- Turns a piston rod's stroke into an equal stroke of a gripper jaw, at right angles. Two of these work face to face on one rod.
- Datum: the pivot axis. Two flanged bushes, 7.025 mm across and 3.2 mm long, are pressed in from both sides; their flanges add 3.1 mm in a slot 10 mm wide.
- Rod's roller: 7 mm across, 3.35 mm long, on a line 11.1 mm to one side, moving 4 mm up and down from pivot height. It fills half of a 7 mm gap; the other half belongs to the opposite lever.
- Jaw's roller: 7 mm across, 6.7 mm long in a 7 mm gap, on a line 11.1 mm below, moving 4 mm to each side.
- Room: 17 mm below the pivot, and 11 mm above it on the rod's side.
- Load: 418 N at each roller, 835 N if one jaw takes everything.
- Greased at assembly. 1200 a year.

Both rollers run on straight lines 11.1 mm from the pivot, so two radial forks at 90° give equal strokes without any cam shape. The lever swings 19.8° to each side.

Line contact on a 7 mm roller reaches about 1220 MPa at the rod, and 1720 MPa if one jaw takes everything, so the flanks must be hard while the prongs stay tough. 16MnCr5, milled soft and case-hardened, gives both. The flanks are then ground to 7.04 mm. They end in a relief 7.4 mm wide, which gives the grinding a run-out and holds grease.

The lever is 6.6 mm thick. Its rod arm is cut to 3.2 mm on one side, so that two levers lap in the 7 mm gap with 0.2 mm between them. To make up for that, this fork has the deeper prongs: its hips are 8 mm from the middle line, against 6.5 mm at the jaw. Under 835 N the thin prong bends at about 835 × 3.1 / 8.7 = 300 MPa, before any notch effect.

Rounded tips, 0.8 mm in radius, help the forks over their rollers at assembly.

The part in OpenSCAD (millimetres):

```openscad
// Lever. Pivot along Z; the lapped fork points to -X and the jaw's fork to -Y

$fn = 96;

EPS = 0.01;
EDGE = 0.3;  // broken edges and lead-ins
ROLLER_D = 7;
LEVER_T = 6.6;
LEVER_HEEL = 5;
LEVER_REACH = 13.4;
// the hips' distance from the pivot, then half widths; the thinner fork has the deeper prongs
LEVER_HIP_AT = 8.5;
ROD_FORK_HIP = 8;
ROD_FORK_TIP = 5.7;
JAW_FORK_HIP = 6.5;
// the inner arms lap over each other
LEVER_LAP_T = 3.2;
LEVER_LAP_R = 0.5;
LEVER_BORE = 7;
LEVER_TIP_R = 0.8;
LEVER_BLEND_R = 2.5;
// ground flanks that end in a relief, which holds grease
FORK_W = ROLLER_D + 0.04;
FORK_ROOT = 9.5;
FORK_RELIEF_W = 7.4;
// x, y and the corner's radius
LEVER_CORNERS = [
    [LEVER_HEEL, LEVER_HEEL, LEVER_HEEL],
    [-LEVER_HIP_AT, ROD_FORK_HIP, LEVER_BLEND_R],
    [-LEVER_REACH, ROD_FORK_TIP, LEVER_TIP_R],
    [-LEVER_REACH, FORK_W / 2, LEVER_TIP_R],
    [-FORK_ROOT, FORK_W / 2, 0],
    [-FORK_ROOT, -FORK_W / 2, 0],
    [-LEVER_REACH, -FORK_W / 2, LEVER_TIP_R],
    [-LEVER_REACH, -ROD_FORK_TIP, LEVER_TIP_R],
    [-JAW_FORK_HIP, -LEVER_HIP_AT, LEVER_BLEND_R],
    [-JAW_FORK_HIP, -LEVER_REACH, LEVER_TIP_R],
    [-FORK_W / 2, -LEVER_REACH, LEVER_TIP_R],
    [-FORK_W / 2, -FORK_ROOT, 0],
    [FORK_W / 2, -FORK_ROOT, 0],
    [FORK_W / 2, -LEVER_REACH, LEVER_TIP_R],
    [JAW_FORK_HIP, -LEVER_REACH, LEVER_TIP_R],
    [JAW_FORK_HIP, -LEVER_HIP_AT, LEVER_BLEND_R]
];
SIDES = [1, -1];


function xy(p) = [p[0], p[1]];

function unit(v) = v / norm(v);

// The arc of radius r that rounds corner p between its neighbours a and b.
function corner_arc(a, p, b, r) =
    r == 0 ? [p] :
    let (
        u = unit(a - p),
        v = unit(b - p),
        half = acos(u * v) / 2,
        centre = p + unit(u + v) * r / sin(half),
        from = p + u * r / tan(half) - centre,
        start = atan2(from[1], from[0]),
        sweep = sign(cross(v, u)) * (180 - 2 * half),
        steps = ceil($fn * abs(sweep) / 360)
    )
    [for (i = [0 : steps])
        let (t = start + sweep * i / steps)
        centre + r * [cos(t), sin(t)]];

module rounded_polygon(corners) {
    n = len(corners);
    polygon([
        for (i = [0 : n - 1])
            each corner_arc(xy(corners[(i + n - 1) % n]), xy(corners[i]),
                            xy(corners[(i + 1) % n]), corners[i][2])
    ]);
}

// The bell crank seen along its pivot: one fork points to the rod, the other down to the jaw.
module lever_outline() {
    difference() {
        rounded_polygon(LEVER_CORNERS);
        for (angle = [180, 270])
            rotate(angle)
                hull()
                    for (a = SIDES)
                        translate([FORK_ROOT, a * (FORK_RELIEF_W / 2 - LEVER_BLEND_R)])
                            circle(LEVER_BLEND_R);
    }
}

// The space under the rod's fork, where the other lever laps.
module lap() {
    rotate([90, 0, 0])
        linear_extrude(2 * LEVER_REACH, center = true)
            translate([-JAW_FORK_HIP - LEVER_REACH, -LEVER_T / 2 - LEVER_LAP_T])
                offset(r = LEVER_LAP_R)
                    offset(delta = -LEVER_LAP_R)
                        square([LEVER_REACH, LEVER_T]);
}

module bore() {
    cylinder(h = LEVER_T + 2 * EPS, d = LEVER_BORE, center = true);
    for (side = [0, 1])
        mirror([0, 0, side])
            translate([0, 0, LEVER_T / 2 - EDGE])
                cylinder(h = EDGE + EPS, r1 = LEVER_BORE / 2, r2 = LEVER_BORE / 2 + EDGE + EPS);
}

difference() {
    linear_extrude(LEVER_T, center = true)
        lever_outline();
    lap();
    bore();
}
```
